On a robot's chest a depth camera looks out through a long opening in the body. We need the piece that frames the opening and holds the camera.

Datum: 0.3 mm ahead of the face of the camera's middle lens, y up and z forward. The opening is 112 x 23 mm with round ends. The body's skin, 4 mm thick, passes 8 mm ahead of the datum in the middle and curves back to the sides. The camera's body is 80 x 17 and begins 2.2 mm behind the datum. Its ears, with 3.4 mm holes at x ±46, have their front faces at z −11. Two round lenses of 5.9 mm sit at x −20 and 0 and a square one of that size at x 20; they need a clear view of 35° up and down.

It weighs 35 g. The frame is seen from close by. 150 a year.

The rim must lie on a doubly curved skin while the camera needs a flat seat behind it. Printing in PA12 gives both in one piece; it is then filled and painted.

The rim measures 116 x 27 mm, so it laps the opening by 2 mm all round. It follows the skin, stands 2.4 mm proud with a 1.6 mm rounded edge, and is glued down over a 0.2 mm film. A tub of 111 x 22 drops into the opening with 0.5 mm of play a side.

Its floor is 2 mm thick with its front at the datum. The recess above it is 18 mm high and about 10.4 deep in the middle, but the skin leans forward: a plain upper edge would stand 11.2 ahead of the datum, while the lower edge stands 8.3. A lens's whole 5.9 mm face is clear to 35° down, but past a plain upper edge it would be clear to only 28° up, 7° short. So the upper edge has a bevel at 35°. It begins 8 mm ahead of the datum, where a ray at 35° from the top of a lens has risen to 2.95 + 8.3 × tan 35° = 8.8 mm and passes under the edge at 9. In the middle the bevel is 2.3 mm high and 3.3 deep and leaves 1.0 mm of wall behind it; towards the recess's ends it runs out. From its centre a lens sees 44° up and 46° down. Two 6.5 mm holes and one square window fit the lenses.

Two bosses reach back to z −11, where the camera's ears meet them, with 2.3 mm pilots for thread-forming screws.

The part in CadQuery (millimetres):

```python
"""Camera fascia, built where it sits on the robot: the origin is on the floor in the body's axis, z is up and the front looks to -y.
EYE is the brief's datum, with its z forward."""

import math
import cadquery as cq

PILOT = {2.2: 1.7, 2.9: 2.3}  # pilots of thread-forming screws
BOND = 0.2  # adhesive film under trim


def pair(x, y=0):
    return [(x, y), (-x, y)]


BODY_ROWS = [
    (160, 261, 261, 261, 2.0, 0, 0), (184, 261, 261, 261, 2.0, 0, 0), (200, 258, 258, 253, 2.0, 0, 0),
    (218, 251, 251, 230, 2.0, 0, 0), (240, 233, 238, 203, 2.0, 0, 0), (265, 209, 219, 179, 2.0, 0, 0),
    (290, 190, 199, 164, 2.0, 0, 0), (320, 174, 180, 153, 2.0, 0, 0), (350, 164, 166, 146, 2.0, 0, 0),
    (380, 159, 156, 142, 2.05, 0, 0), (420, 156, 149, 139, 2.1, 0, 0), (500, 158, 143, 137, 2.15, 0, 0),
    (600, 164, 141, 137, 2.2, 0, 0), (690, 174, 141, 138, 2.2, 0, 0), (740, 181, 142, 139, 2.2, 1, 0),
    (770, 186, 142, 140, 2.2, 3, 3), (795, 190, 142, 140, 2.2, 6, 6), (820, 192, 141, 140, 2.2, 12, 2),
    (845, 192, 139, 138, 2.15, 16, 0), (865, 188, 137, 135, 2.1, 13, 0), (884, 181, 133, 131, 2.05, 4, 0),
    (900, 172, 126, 125, 2.05, 0, 0), (912, 162, 117, 117, 2.05, 0, 0), (924, 148, 104, 105, 2.05, 0, 0)]
BUST_W, SWELL_W = 140, 90  # half widths of the two bulges
EYE_Z, EYE_RIM, EYE_RECESS, EYE_SLOT, EYE_FLOOR, EYE_PROUD = 794, (116, 27), (107, 18), (112, 23), -146, 2.4
EYE_PITCH, EYE_D, EYE_SCREWS, EYE_EDGE = 20, 6.5, pair(46), 1.6
EYE_VIEW, EYE_BEVEL = 35, 8  # the lenses' view upward, and how far ahead of the datum the bevel that clears it begins
EYE = cq.Workplane("XZ", origin=(0, EYE_FLOOR, EYE_Z))


def row_at(z):
    """The body's sizes at a height, on curves that pass through its rows and never overshoot them."""
    rows = BODY_ROWS
    k = min(max(sum(r[0] <= z for r in rows) - 1, 0), len(rows) - 2)

    def slope(i, c):
        p, q = ((rows[j + 1][c] - rows[j][c]) / (rows[j + 1][0] - rows[j][0]) for j in (max(i - 1, 0), min(i, len(rows) - 2)))
        return 2 * p * q / (p + q) if p * q > 0 else 0

    h = rows[k + 1][0] - rows[k][0]
    t = (z - rows[k][0]) / h
    return [(1 + 2 * t) * (1 - t) ** 2 * rows[k][c] + t * (1 - t) ** 2 * h * slope(k, c)
            + t * t * (3 - 2 * t) * rows[k + 1][c] + t * t * (t - 1) * h * slope(k + 1, c) for c in range(1, 7)]


def skin_point(z, turn):
    half, front, back, n, bust, swell = row_at(z)
    s, c = math.sin(math.radians(turn)), math.cos(math.radians(turn))
    r = (abs(s) ** n + abs(c) ** n) ** (-1 / n)
    x = half * r * s
    bulge = bust * max(1 - (x / BUST_W) ** 4, 0) ** 3 + swell * max(1 - (x / SWELL_W) ** 4, 0) ** 3
    return cq.Vector(x, -front * r * c - bulge if c > 0 else -back * r * c, z)


def skin_normal(z, turn):
    return (skin_point(z, turn + 0.5) - skin_point(z, turn - 0.5)).cross(skin_point(z + 1, turn) - skin_point(z - 1, turn)).normalized()


def lifted(z, turn, lift):
    """The point at height z that lies lift outside the skin."""
    at = z
    for _ in range(4):
        at = z - lift * skin_normal(at, turn).z
    point = skin_point(at, turn) + skin_normal(at, turn) * lift
    return cq.Vector(point.x, point.y, z)


def levels(z0, z1, step=9):
    """Heights at even steps along the skin."""
    fine = [z0 + (z1 - z0) * k / 200 for k in range(201)]
    run = [0]
    for a, b in zip(fine, fine[1:]):
        run.append(run[-1] + (skin_point(b, 120) - skin_point(a, 120)).Length)
    count = round(run[-1] / step)
    heights = []
    for k in range(count + 1):
        s = run[-1] * k / count
        i = min(sum(r <= s for r in run), 200)
        heights.append(fine[i - 1] + (fine[i] - fine[i - 1]) * (s - run[i - 1]) / (run[i] - run[i - 1]))
    return heights


def sector(lift, z0, z1, turn0, turn1):
    """A wedge from the body's axis out to a surface that lies lift outside the skin, between two heights and two turns."""
    sections = []
    for z in levels(z0, z1):
        points = [lifted(z, turn0 + (turn1 - turn0) * k / 12, lift) for k in range(13)]
        axis = cq.Vector(0, 0, z)
        sections.append(cq.Wire.assembleEdges([
            cq.Edge.makeSpline(points, parameters=list(range(13))),
            cq.Edge.makeLine(points[-1], axis),
            cq.Edge.makeLine(axis, points[0]),
        ]))
    return cq.Solid.makeLoft(sections)


fascia = (
    EYE.workplane(offset=-5).slot2D(*EYE_RIM).extrude(35)
    .intersect(sector(EYE_PROUD, EYE_Z - 24, EYE_Z + 24, -36, 36))
    .faces("<Y").edges().fillet(EYE_EDGE)
    .cut(sector(BOND, EYE_Z - 24, EYE_Z + 24, -39, 39))
)

tub = (
    EYE.workplane(offset=-2).slot2D(EYE_SLOT[0] - 1, EYE_SLOT[1] - 1).extrude(32)
    .intersect(sector(EYE_PROUD / 2, EYE_Z - 24, EYE_Z + 24, -36, 36))
)
recess = EYE.slot2D(*EYE_RECESS).extrude(30)
fascia = fascia.union(tub).cut(recess)

# bevel on the recess's upper edge; it runs out before the round ends, as the skin curves back
view = math.radians(EYE_VIEW)
bevel = (
    cq.Workplane(cq.Plane(
        origin=(0, EYE_FLOOR - EYE_BEVEL, EYE_Z + EYE_RECESS[1] / 2),
        xDir=(1, 0, 0),
        normal=(0, -math.cos(view), math.sin(view)),
    ))
    .workplane(offset=-2)
    .center(0, -2)
    .rect(EYE_RECESS[0] - EYE_RECESS[1], 4)
    .extrude(10)
)
fascia = fascia.cut(bevel)

round_holes = EYE.workplane(offset=-3).pushPoints([(-EYE_PITCH, 0), (0, 0)]).circle(EYE_D / 2).extrude(4)
square_hole = (
    EYE.workplane(offset=-3).center(EYE_PITCH, 0).rect(EYE_D, EYE_D).extrude(4)
    .edges("|Y").fillet(1.5)
)
fascia = fascia.cut(round_holes).cut(square_hole)

# Bosses with pilots for thread-forming screws
screw_d = 2.9
bosses = EYE.workplane(offset=-11).pushPoints(EYE_SCREWS).circle(2.5 * screw_d / 2).extrude(9)
pilots = EYE.workplane(offset=-11).pushPoints(EYE_SCREWS).circle(PILOT[screw_d] / 2).extrude(3 * screw_d)
fascia = fascia.union(bosses).cut(pilots)

result = fascia
```
